Between a trolley's cheek and the ear of the cradle that hangs from it there is a gap of 15 mm on each side, with a 19.9 mm steel hinge pin through it. This part fills the gap, so that the trolley stays centred while it rocks by 3°. Both faces are painted metal with 20 mm holes, and side forces reach about 140 N. It sits outdoors or in a damp workshop at -15 to +40 °C, is greased once a year at best, and 3,000 are needed annually.

Only a light side force has to be carried, and the faces it rubs on are painted, so I want a soft material that can run nearly dry. Polyamide does that. The shape is a plain bush, turned from PA6 tube in one short cycle and needing no mould.

The length is 14.2 mm, 0.8 under the gap. Polyamide grows as it takes up water, and even 2 % would be 0.3 mm, so it can't jam the hinge. The bore of 20.2 mm leaves 0.3 mm on the pin. Water only widens it, as the sleeve is free to grow outward, and cold of -15 °C takes less than 0.1 mm off it. An outside of 25 mm gives a wall of 2.4 mm and, inside the chamfers, an end face of 114 mm²; 140 N on that is 1.2 MPa. Chamfers of 0.4 mm at all edges help the pin through.

CAD program (OpenSCAD, mm):

```openscad
// Pivot sleeve.

$fn = 96;

PIN_D = 20;
CHEEK_Y = 19;
LEG_T = 4;
PIVOT_SLEEVE_D = 25;
EAR_PLAY = 0.8;
EAR_T = 9;
EAR_Y = 47;
PIVOT_SLEEVE = [PIN_D + 0.2, PIVOT_SLEEVE_D, EAR_Y - EAR_T - CHEEK_Y - LEG_T - EAR_PLAY, 0.4];

module ring(bore, outside, length, edge) {
    ri = bore / 2;
    ro = outside / 2;
    rotate_extrude()
        polygon([
            [ri + edge, 0],
            [ro - edge, 0],
            [ro, edge],
            [ro, length - edge],
            [ro - edge, length],
            [ri + edge, length],
            [ri, length - edge],
            [ri, edge]
        ]);
}

ring(PIVOT_SLEEVE[0], PIVOT_SLEEVE[1], PIVOT_SLEEVE[2], PIVOT_SLEEVE[3]);
```
